This part joins a servo motor to its machine and carries the shaft's front bearing; 12,000 are needed a year. Measured from the mounting face, it offers a 115 mm square face, a 95 j6 spigot 3 mm high and four 9 mm holes on a 130 mm circle, and meets the motor body 9 mm behind, on the body's 106 mm male register 5 mm long, with four M5 socket screws at ±51.5 and ±33 mm and a 3 mm dowel at (53, -23) standing out 3 mm. It holds a 52 x 15 mm bearing outer ring from 12.5 to 27.5 mm behind the face, with a 0.3 mm shim ahead of it and a 2 mm circlip behind, and a 40 x 7 mm shaft seal; it takes 860 N across the bearing, 150 N inward and 32 N m, while a customer's hub turns at the mounting plane and the windings start 35 mm behind it.

Seal, bearing and spigot share one axis, so one piece should carry all three. At 12,000 a year I die cast it in A380 and turn the fits and joint faces, from 0.5 mm of stock.

The bearing hub is 60 mm outside, leaving 4 mm round the ring and 2.5 mm outside the circlip groove. It ends 32.5 mm behind the face, 2.5 mm short of the windings. Its outside is turned true for 13 mm together with the bearing seat, so that it can be gripped while the spigot is cut.

A dished web and eight 3 mm ribs tie the hub to the plate, which is lighter than a solid disc and casts more evenly. The seal's boss stops 2 mm behind the mounting plane, clear of the turning hub. The M5 heads are 5 mm high and sink into 5.5 mm pockets, which leaves 3.5 mm of metal under them and keeps the mounting face flat.

The model, in build123d:

```python
"""Front flange."""

import math
from build123d import *

STOCK = 0.5  # on cast faces that are machined
LEAD = 0.5  # lead-in chamfers
CAST_R = 1  # inside corners of castings
CLEAR = {3: 3.4, 4: 4.5, 5: 5.5}
FLANGE, FLANGE_T, FLANGE_R = 115, 9, 11.5
RIDGE, RIM_DRAFT, FACE_DRAFT, RIM_EDGE = 3, 3, 7, 1.5  # the die parts in a ridge this far behind the face
SPIGOT_D, SPIGOT_H, SPIGOT_WALL = 95, 3, 4
BOLT_CIRCLE, BOLT_D = 130, 9
SINK_D, SINK_DEPTH = 9.5, 5.5  # for the front screws' heads
WEB = 4
HUB_D, HUB_END, HUB_GRIP = 60, -32.5, 13  # turned with the bearing seat, and held while the spigot is turned
SEAL_BOSS_D, SEAL_BOSS_AT = 48, -2  # clear of a hub that sits on the shaft's shoulder
FLANGE_RIBS, RIB_T, RIB_REACH = 8, 3, 6.5
TIE_X = 51.5
TIE_Y = 33
TIE_M = 5
REGISTER_D = 106
RECESS = 5.3
DOWEL_D, DOWEL_LEN, DOWEL_IN, DOWEL_PLAY, DOWEL_XY = 3, 8, 5, 0.1, (53, -23)
FRONT_BEARING, FRONT_BEARING_AT = (25, 33.6, 52, 15), -12.5  # 6205-2Z C3: bore, inner ring, outside, width
SEAL_OD = 40
SEAL_W = 7
SEAL_AT = SEAL_BOSS_AT - LEAD
SEAL_STOP_D = 36
RELIEF_D = 46
BORE_CLIP_T, BORE_CLIP_GROOVE, BORE_CLIP_SLOT = 2, 55, 2.15  # DIN 472 52
SHIM_T = 0.3
CLIP_AT = FRONT_BEARING_AT - FRONT_BEARING[3]
SHIM_AT, GROOVE_AT = FRONT_BEARING_AT + SHIM_T, CLIP_AT - BORE_CLIP_T  # the seat's floor and the groove's rear flank


def slope(degrees):
    return math.tan(math.radians(degrees))


def polar(radius, degrees):
    return radius * math.cos(math.radians(degrees)), radius * math.sin(math.radians(degrees))


def four(x, y):
    return [(x, y), (-x, y), (-x, -y), (x, -y)]


def outline(points, plane=Plane.XY):
    """A closed outline; a point's third number rounds that corner."""
    with BuildSketch(plane) as sketch:
        with BuildLine():
            Polyline(*[p[:2] for p in points], close=True)
        make_face()
        for x, y, radius in [p for p in points if len(p) == 3]:
            fillet(sketch.vertices().sort_by_distance((x, y, 0))[0], radius)
    return sketch.sketch


def half_section(points):
    """(radius, z) outline of a round body."""
    return outline(points, Plane.XZ)


def drafted(sketch, depth, angle, way=(0, 0, 1)):
    """An extrusion whose walls lean in by the draft angle."""
    with BuildPart() as body:
        extrude(sketch, depth, dir=way)
        walls = [f for f in body.faces() if abs(f.normal_at().dot(Vector(way))) < 0.5]
        draft(walls, Plane(sketch.faces()[0].center(), z_dir=way), angle)
    return body.part


def drilled(d, deep):
    """A blind hole from z = 0 down, with the drill's point."""
    with BuildPart() as hole:
        revolve(half_section([(0, 0), (d / 2, 0), (d / 2, -deep), (0, -deep - d / 2 * slope(20))]), Axis.Z)
    return hole.part


def facing_back(x, y, z):
    """A place on a face that looks toward -z."""
    return Location((x, y, z), (180, 0, 0))


DOWN = (0, 0, -1)
TIES = four(TIE_X, TIE_Y)
BOLTS = [polar(BOLT_CIRCLE / 2, 45 + 90 * k) for k in range(4)]


def flange_casting():
    """The front flange as it leaves the die; z = 0 is the mounting face."""
    back, floor, seat, stop = -FLANGE_T - STOCK, RECESS - FLANGE_T + 0.3, SHIM_AT - STOCK, SEAL_AT - SEAL_W + STOCK
    spigot, dish, bore, recess = SPIGOT_D / 2, SPIGOT_D / 2 - SPIGOT_WALL - 0.5, FRONT_BEARING[2] / 2 - STOCK, REGISTER_D / 2 - STOCK
    hub = HUB_D / 2 + STOCK
    with BuildPart() as flange:
        with BuildSketch(Plane.XY.offset(-RIDGE), mode=Mode.PRIVATE) as plate:
            RectangleRounded(FLANGE, FLANGE, FLANGE_R)
            Circle(recess - 0.1, mode=Mode.SUBTRACT)
            with Locations(*BOLTS):
                Circle(BOLT_D / 2 - 0.8, mode=Mode.SUBTRACT)
        add(drafted(plate.sketch, RIDGE + STOCK, FACE_DRAFT))
        add(drafted(plate.sketch, -back - RIDGE, RIM_DRAFT, DOWN))
        ends = flange.faces().filter_by(Plane.XY).sort_by(Axis.Z)
        fillet(ends[0].outer_wire().edges() + ends[-1].outer_wire().edges(), RIM_EDGE)
        revolve(half_section([  # spigot, dished web, seal boss and bearing hub
            (REGISTER_D / 2, STOCK), (spigot + STOCK + 0.2, STOCK, 0.6), (spigot + STOCK, SPIGOT_H), (dish + 0.3, SPIGOT_H), (dish, floor + WEB - 0.5, CAST_R),
            (hub - 1, seat + WEB, 3), (SEAL_BOSS_D / 2 + 0.5, seat + WEB, CAST_R), (SEAL_BOSS_D / 2, SEAL_BOSS_AT),
            (SEAL_OD / 2 - STOCK, SEAL_BOSS_AT), (SEAL_OD / 2 - STOCK - 0.4, stop, 0.6),
            (SEAL_STOP_D / 2 - STOCK, stop), (SEAL_STOP_D / 2 - STOCK - 0.3, stop - 2.5), (RELIEF_D / 2 - STOCK - 0.2, stop - 2.5, 0.6), (RELIEF_D / 2 - STOCK, seat),
            (bore - 0.7, seat, 0.6), (bore, HUB_END), (hub, HUB_END), (hub + 0.5, seat, 2), (dish, floor, 2), (recess - 0.2, floor, 0.6), (recess - 0.05, floor - 2),
            (REGISTER_D / 2, floor - 2)]), Axis.Z)
        with BuildSketch(Plane.XY.offset(seat - 5)):
            with PolarLocations(HUB_D / 2 + RIB_REACH, FLANGE_RIBS):
                Rectangle(2 * RIB_REACH + 3, RIB_T)
        ribs = extrude(amount=14, taper=-2, mode=Mode.PRIVATE)
        room = revolve(half_section([(HUB_D / 2 - 1, seat - 3.5), (HUB_D / 2 + 3, seat - 3.5), (dish - 2, floor - 2), (dish - 1, floor + 1), (HUB_D / 2 - 1, seat + 2)]), Axis.Z, mode=Mode.PRIVATE)
        add(ribs & room)
        with Locations(*[(x, y, STOCK) for x, y in TIES]):
            Cone(SINK_D / 2 - 0.9, SINK_D / 2 - STOCK, SINK_DEPTH, align=(Align.CENTER, Align.CENTER, Align.MAX), mode=Mode.SUBTRACT)
    return flange.part


register, bore, spigot, floor = REGISTER_D / 2, FRONT_BEARING[2] / 2, SPIGOT_D / 2, RECESS - FLANGE_T
stop = SEAL_AT - SEAL_W
with BuildPart() as flange:
    add(flange_casting())
    revolve(half_section([  # mounting face and spigot
        (FLANGE, 0), (spigot, 0), (spigot, SPIGOT_H - LEAD), (spigot - LEAD, SPIGOT_H), (FLANGE, SPIGOT_H)]), Axis.Z, mode=Mode.SUBTRACT)
    revolve(half_section([  # joint face and register
        (FLANGE, -FLANGE_T), (register + LEAD, -FLANGE_T), (register, -FLANGE_T + LEAD), (register, floor), (spigot, floor),
        (spigot, -12), (FLANGE, -12)]), Axis.Z, mode=Mode.SUBTRACT)
    revolve(half_section([  # seats of seal, bearing and circlip
        (0, SEAL_BOSS_AT), (SEAL_OD / 2 + LEAD, SEAL_BOSS_AT), (SEAL_OD / 2, SEAL_AT), (SEAL_OD / 2, stop), (SEAL_STOP_D / 2, stop),
        (SEAL_STOP_D / 2, stop - 1.5), (RELIEF_D / 2, stop - 1.5), (RELIEF_D / 2, SHIM_AT), (bore, SHIM_AT), (bore, GROOVE_AT + BORE_CLIP_SLOT),
        (BORE_CLIP_GROOVE / 2, GROOVE_AT + BORE_CLIP_SLOT), (BORE_CLIP_GROOVE / 2, GROOVE_AT), (bore, GROOVE_AT), (bore, HUB_END + LEAD),
        (bore + LEAD, HUB_END), (0, HUB_END)]), Axis.Z, mode=Mode.SUBTRACT)
    revolve(half_section([  # the hub's true grip
        (HUB_D / 2 - LEAD, HUB_END), (HUB_D / 2, HUB_END + LEAD), (HUB_D / 2, HUB_END + HUB_GRIP), (HUB_D / 2 + 2, HUB_END + HUB_GRIP + 2),
        (HUB_D / 2 + 2, HUB_END)]), Axis.Z, mode=Mode.SUBTRACT)
    with Locations(*BOLTS):
        Hole(BOLT_D / 2)
    with Locations(*TIES):
        CounterBoreHole(CLEAR[TIE_M] / 2, SINK_D / 2, SINK_DEPTH)
    with Locations(facing_back(*DOWEL_XY, -FLANGE_T)):
        add(drilled(DOWEL_D + DOWEL_PLAY, DOWEL_LEN - DOWEL_IN + 1), mode=Mode.SUBTRACT)

result = flange.part
```
